This tube joins a pool cleaner's head to its hose and must turn freely while the hose tugs it with 35 N at every beat. Heights are from the end face of the head's nose: below it is a 38.6 mm bore, 31 mm deep; above it lie two loose washers (38.6 mm inside, 44 mm outside, 2 mm thick) under a nut that leaves 7.9 mm in all and a 38.6 mm hole. A 28 mm inner pipe runs up the middle, ends at 145 mm and needs steadying, with open water round it; the tube must reach beyond its end, and enter a hose cuff that has its mouth at 107 mm and narrows from 38.0 mm at the mouth to 36.4 mm at 66 mm depth, held by friction and pulled off by hand. Sand, chlorine and sun; 20,000 a year.

The load is light, so polypropylene will do, in a UV-stabilised grade, as the plain one turns brittle in the sun. The tube is injection moulded with two slides outside and two cores that meet inside.

A 44 mm flange, 3.5 mm thick, runs between the washers with 0.4 mm of end play. The 35 N spreads over about 285 mm² of the flange, or 0.12 MPa. Below it a 38 mm spigot reaches 30 mm into the nose with 0.3 mm a side, which keeps the tube straight and lets sand through.

The tube ends 172 mm above the nose, beyond the inner pipe. Its last 65 mm follow the cuff's taper, with four serrations that stretch the cuff by 0.6 mm across.

The bore is narrowest where the cores meet, at about 32 mm. Three ribs there come within 0.4 mm of the pipe, and the water passes between them.

CAD program (CadQuery, mm):

```python
"""Outer tube, with z up toward the hose from the flange's lower face, which is 2 mm above the nose's end face.

Names in _S are stations along the cleaner's axis, on which the nose ends at 259.6.
"""

import math
import cadquery as cq

RIB_T = 1.4
NOSE_D = 44
NOSE_S = 259.6
TUBE_D, TUBE_END_D, TUBE_END_S, TUBE_WALL = 38, 36.4, 432, 1.6
FLANGE_T, SPIGOT_L, WASHER_T = 3.5, 32, 2  # the flange runs between two washers, with 0.4 of end play, and seals on the one that is loaded
SERRATIONS, SERRATION_L = 4, 5
INNER_D = 28
INNER_END_S = 405
CUFF_S = 367
CUFF_L = 69
CUFF_STRETCH = 0.6  # each serration stretches the tapered cuff so much across: it goes on with about 60 N
TUBE_S = NOSE_S + WASHER_T


def slope(degrees):
    return math.tan(math.radians(degrees))


def cuff_bore_r(z):
    """The bore's radius in a hose's female cuff, z in from its mouth."""
    return (TUBE_D + (TUBE_END_D - TUBE_D) * z / (CUFF_L - 3)) / 2


def tube_bore():
    """The outer tube's bore as (radius, height above the flange's face): narrowest near the inner tube's end, where two cores meet."""
    waist, end, wide = INNER_END_S - TUBE_S - 35, TUBE_END_S - TUBE_S, TUBE_D / 2 - TUBE_WALL
    narrow = wide - (waist + SPIGOT_L) * slope(0.52)
    return [(wide + 0.4, -SPIGOT_L), (wide, 0.5 - SPIGOT_L), (narrow, waist), (narrow + (end - waist) * slope(0.52), end)]


def male_cuff(start):
    """The serrated end that mates with the female cuff of a 38 mm (1 1/2 inch) pool hose, as (radius, height) from start."""
    tip, length = TUBE_END_D / 2, TUBE_END_S - CUFF_S
    first = length - 3 - SERRATIONS * SERRATION_L
    points = [(TUBE_D / 2, 0), (cuff_bore_r(first - 2), first - 2)]
    for z in (first + k * SERRATION_L for k in range(SERRATIONS)):
        crest = cuff_bore_r(z + 1) + CUFF_STRETCH / 2
        points += [(tip, z), (crest, z + 0.3), (crest, z + 1.5)]
    return [(r, start + z) for r, z in (*points, (tip, length - 3), (tip - 0.4, length))]


r, flange = TUBE_D / 2, NOSE_D / 2
narrow, waist = tube_bore()[2]
steady = (
    cq.Workplane("XZ")
    .polyline([(narrow + 0.8, waist), (INNER_D / 2 + 0.4, waist), (INNER_D / 2 + 0.55, waist - 12), (narrow + 0.8, waist - 30)])
    .close()
    .extrude(RIB_T / 2, both=True)
)
tube = (
    cq.Workplane("XZ")
    .polyline([(r - 0.4, -SPIGOT_L), (r, 0.5 - SPIGOT_L), (r, 0), (flange, 0), (flange, FLANGE_T), (r, FLANGE_T),
               *male_cuff(CUFF_S - TUBE_S), *reversed(tube_bore())])
    .close()
    .revolve(360, (0, 0, 0), (0, 1, 0))
    .edges(cq.selectors.BoxSelector((-r - 1, -r - 1, -1), (r + 1, r + 1, FLANGE_T + 1), boundingbox=True))
    .fillet(0.5)
)
# Three ribs steady the inner tube
for angle in (0, 120, 240):
    tube = tube.union(steady.rotate((0, 0, 0), (0, 0, 1), angle))

result = tube
```
